When a robot's elbow bends back too far, a Ø30 mm buffer on the arm, 97 mm from the elbow axis, must run against this part, which sits on the elbow housing and takes the drive's peak of 590 N m with 195 N m from the forearm's weight and load behind it. With the elbow axis as origin and u, v in the plane of the seat, contact comes with the buffer's centre at u −17, v 95.5; the housing offers a solid pad with M8 threads at (80, 52) and (96, 51) and Ø10 pins, 8.5 mm proud, at (64, 58), round, and (111, 51), relieved. A reducer of 70 mm radius fills the middle, the arm's face sweeps past 14 mm above the seat, though never over the screws, coolant reaches the place, and we build 600 a year.

Drive and weight make 785 N m, which at 95.5 mm is a push of 8.2 kN, well away from the only solid pad. The part is therefore a flat hook that reaches round the reducer, laser-cut from pre-hardened 42CrMo4 plate. It needs no heat treatment after cutting, so the pin holes stay true.

At 12 mm thick it leaves 2 mm under the sweeping arm. Its inner edge is a 72 mm arc, 2 mm clear of the reducer. The neck beside the round pin is about 28 mm wide and sees roughly 200 MPa.

The round pin takes the push. The moment about it, 8.2 kN × 37.5 mm = 308 N m, goes to the second pin 47 mm away as 6.5 kN. Its reaction adds to the push on the round pin, which so bears 11.2 kN, or 143 MPa in shear. The two M8 screws only hold the plate down. Both pin holes are blind, 9 mm deep, so the pins cannot work out. The surface is blackened.

CAD program (build123d, mm):

```python
"""Stop dog."""

import math
from dataclasses import dataclass, replace
from typing import NamedTuple
from build123d import *

J2_Y, J2_Z = 150, 450  # shoulder axis, from the turret's axis and the floor
ARM_LENGTH = 600
A1 = 21
A2 = 12
A3 = -53.5
TURRET = Rot(0, 0, A1)
ARM = TURRET * Pos(0, J2_Y, J2_Z) * Rot(A2, 0, 0)
ELBOW = ARM * Pos(0, 0, ARM_LENGTH) * Rot(A3, 0, 0)
SPOT_FACE = 1
POINT = 140
METRIC = {3: (0.5, 3.4, 6.5), 4: (0.7, 4.5, 8), 5: (0.8, 5.5, 9.5), 6: (1, 6.6, 11), 8: (1.25, 9, 14), 10: (1.5, 11, 18), 12: (1.75, 13.5, 20), 16: (2, 18, 32)}  # pitch, clearance hole, counterbore


def polar(r, angle, centre=(0, 0)):
    return centre[0] + r * math.cos(math.radians(angle)), centre[1] + r * math.sin(math.radians(angle))


def moved(points, to=(0, 0), angle=0):
    """Spots or corners, turned about the origin and then shifted."""
    c, s = math.cos(math.radians(angle)), math.sin(math.radians(angle))
    return [(to[0] + u * c - v * s, to[1] + u * s + v * c, *rest) for u, v, *rest in points]


def arcs(corners):
    """Each corner's arc: centre, radius, the direction of the outward normal at its start, and its sweep."""
    if len(corners) == 1:
        return [(corners[0][:2], corners[0][2], 0, 360)]
    normals = [math.degrees(math.atan2(b[1] - a[1], b[0] - a[0]) - math.acos((a[2] - b[2]) / math.dist(a[:2], b[:2]))) for a, b in zip(corners, [*corners[1:], corners[0]])]
    return [((u, v), r, normals[k - 1], (normals[k] - normals[k - 1]) % 360 - 360 * (r < 0)) for k, (u, v, r) in enumerate(corners)]


def sketch(corners):
    if len(corners) == 1:
        return Face(Wire.make_circle(corners[0][2], Plane((*corners[0][:2], 0))))
    bends = [[polar(r, start + sweep * k / 2, centre) for k in range(3)] for centre, r, start, sweep in arcs(corners)]
    return Face(Wire([edge for a, b in zip(bends, [*bends[1:], bends[0]]) for edge in (Edge.make_three_point_arc(*a), Edge.make_line(a[2], b[0]))]))


@dataclass(frozen=True)
class Side:
    """A flat face. It looks along its plane's normal (way 1) or against it; -side is the same face seen from behind."""

    plane: Plane
    way: int = 1

    def __neg__(self):
        return Side(self.plane, -self.way)

    @property
    def normal(self):
        return self.plane.z_dir * self.way

    def up(self, height):
        return Side(self.plane.offset(self.way * height), self.way)

    def place(self, u=0, v=0, turn=0):
        return self.plane.location * Pos(u, v) * Rot(0, 0, turn) * Rot(0 if self.way > 0 else 180, 0, 0)


def x_face(x):  # sketches in y, z
    return Side(Plane.YZ.offset(x))


def z_face(z):  # sketches in x, y
    return Side(Plane.XY.offset(z))


def revolved(profile):
    """A round body about z from its half section: points (r, z), or (r, z, radius) where a corner is rounded."""
    with BuildPart() as part:
        with BuildSketch(Plane.XZ) as half:
            Polygon(*[p[:2] for p in profile], align=None)
            for r, z, *radius in profile:
                if radius:
                    fillet(half.vertices().sort_by_distance((r, z, 0))[0], radius[0])
        revolve(axis=Axis.Z)
    return part.part


@dataclass(frozen=True)
class Holes:
    """Like holes, sunk from the side. kind: drilled, through, flat (a counterbore or spot face), reamed (through), blind (reamed) or sunk (a countersink). thread: its depth."""

    name: str
    side: Side
    spots: tuple
    d: float
    depth: float
    kind: str = "drilled"
    thread: float = 0
    pitch: float = 0
    point: float = POINT

    @property
    def step(self):
        return self.pitch or METRIC[self.d][0]

    @property
    def drill(self):
        return round(round((self.d - self.step) / 0.05) * 0.05, 2) if self.thread else self.d

    def tools(self):
        r, core = self.d / 2, self.drill / 2
        tip = core / math.tan(math.radians(self.point / 2)) * (self.kind in ("drilled", "blind"))
        wall = [(r, -self.thread), (core, -self.thread), (core, -self.depth)] if 0 < self.thread < self.depth else [(r, -self.depth)]
        tool = revolved([(0, 0), (r, 0), (0, -r)] if self.kind == "sunk" else [(0, 0), (r, 0), *wall, (0, -self.depth - tip)])
        return [self.side.place(*spot) * tool for spot in self.spots]


def tapped(name, side, spots, size, depth, through=False, pitch=0):
    if through:
        return Holes(name, side, tuple(spots), size, depth, "through", depth, pitch)
    return Holes(name, side, tuple(spots), size, depth + math.ceil(2 * (pitch or METRIC[size][0])), "drilled", depth, pitch)


@dataclass(frozen=True, eq=False)
class Bolts:
    """Like screws across one joint. side: the face that they draw together, looking toward their heads; grip: from there to the heads."""

    name: str
    body: str
    frame: Location
    side: Side
    spots: tuple
    size: int
    length: int
    grip: float
    standard: str = "ISO4762"
    dowel: tuple = ()  # where a diamond pin clocks the joint
    pilot: tuple = (0, 0)  # the middle of the spigot that centres it

    @property
    def bought(self):
        return f"{self.standard} M{self.size}x{self.length}"

    @property
    def places(self):
        return [self.frame * self.side.up(self.grip).place(*spot) for spot in self.spots]

    @property
    def pin(self):  # the dowel's diameter and length
        return (4, 8) if self.size < 5 else (5, 10)

    def seen_from(self, frame):
        """The same screws for a piece that is placed there, with its z along them."""
        seats = [frame.inverse() * self.frame * self.side.place(*spot) for spot in (*self.spots, self.dowel)]
        side = Side(Plane.XY.offset(round(seats[0].position.Z, 6)), round(seats[0].z_axis.direction.Z))
        *spots, dowel = ((round(seat.position.X, 6), round(seat.position.Y, 6)) for seat in seats)
        return replace(self, frame=frame, side=side, spots=tuple(spots), dowel=self.dowel and dowel)

    def pinned(self, under_heads=False, through=0):
        """The dowel's hole in the tapped piece, or in the one under the heads; through: that piece's thickness."""
        d, length = self.pin
        if through:
            return Holes(self.name + " dowel", self.side.up(through), (self.dowel,), d, through, "reamed")
        return Holes(self.name + " dowel", -self.side if under_heads else self.side, (self.dowel,), d, length / 2 + 1, "blind")

    def tapped(self, through=0):
        return tapped(self.name, self.side, self.spots, self.size, through or math.ceil(self.length - self.grip + 1.5 * METRIC[self.size][0]), bool(through))

    def cleared(self, sunk=0):
        """Clearance holes, under counterbores or spot faces of that depth."""
        _, clear, bore = METRIC[self.size]
        sinks = [Holes(self.name + " heads", self.side.up(self.grip + sunk), self.spots, bore, sunk, "flat")] if sunk else []
        return [*sinks, Holes(self.name, self.side.up(self.grip), self.spots, clear, self.grip, "through")]

    def spot_faced(self):
        """Clearance holes, drilled from the face of the joint, and spot faces under the heads."""
        faces, holes = self.cleared(SPOT_FACE)
        return [faces, replace(holes, side=-self.side, depth=self.grip + SPOT_FACE)]


def machine(cuts):
    """Takes the features off the piece that is being built."""
    add([tool for cut in cuts for tool in cut.tools()], mode=Mode.SUBTRACT)


class Plate(NamedTuple):
    """A laser-cut plate on z = 0: its outline, and the outlines that are cut out of it."""

    thickness: float
    outline: list
    windows: tuple = ()

    def solid(self):
        with BuildPart() as part:
            with BuildSketch():
                add(sketch(self.outline))
                for corners in self.windows:
                    add(sketch(corners), mode=Mode.SUBTRACT)
            extrude(amount=self.thickness)
        return part.part


DOME_TILT = 55
DOG = [(1.2, 75.2, 3), (0, 0, -72), (76, 42, 6), (114, 42, 8), (114, 60, 8), (79, 76, -8), (38, 92, 6), (1.2, 98, 3)]  # u, v from the elbow axis, in the plane of the seat; the arm's buffer meets its rear edge
DOG_X = 66
DOG_T = 12
DOG_SPOTS = ((80, 52), (96, 51))
DOG_DOWELS, DOG_DOWEL, DOG_DOWEL_IN = ((64, 58), (111, 51)), (10, 20), 11.5  # the round one takes the blow, the diamond pin its moment; both are shut in between blind holes


def seam_points(points):
    """From u, v in the plane of the seat to the elbow's own y, z."""
    return moved(points, angle=DOME_TILT)


DOG_BOLTS = Bolts("stop dog", "elbow", ELBOW, x_face(DOG_X), tuple(seam_points(DOG_SPOTS)), 8, 25, DOG_T)
STOP_DOG = ELBOW * x_face(DOG_X).place(turn=DOME_TILT)
DOG_PLATE = Plate(DOG_T, DOG)
DOG_CUTS = [Holes("dowels", -z_face(0), DOG_DOWELS, DOG_DOWEL[0], DOG_DOWEL[1] - DOG_DOWEL_IN + 0.5, "blind"), *DOG_BOLTS.seen_from(STOP_DOG).cleared()]
blank = DOG_PLATE
cuts = DOG_CUTS

with BuildPart() as part:
    add(blank.solid())
    if cuts:
        machine(cuts)

result = part.part
```
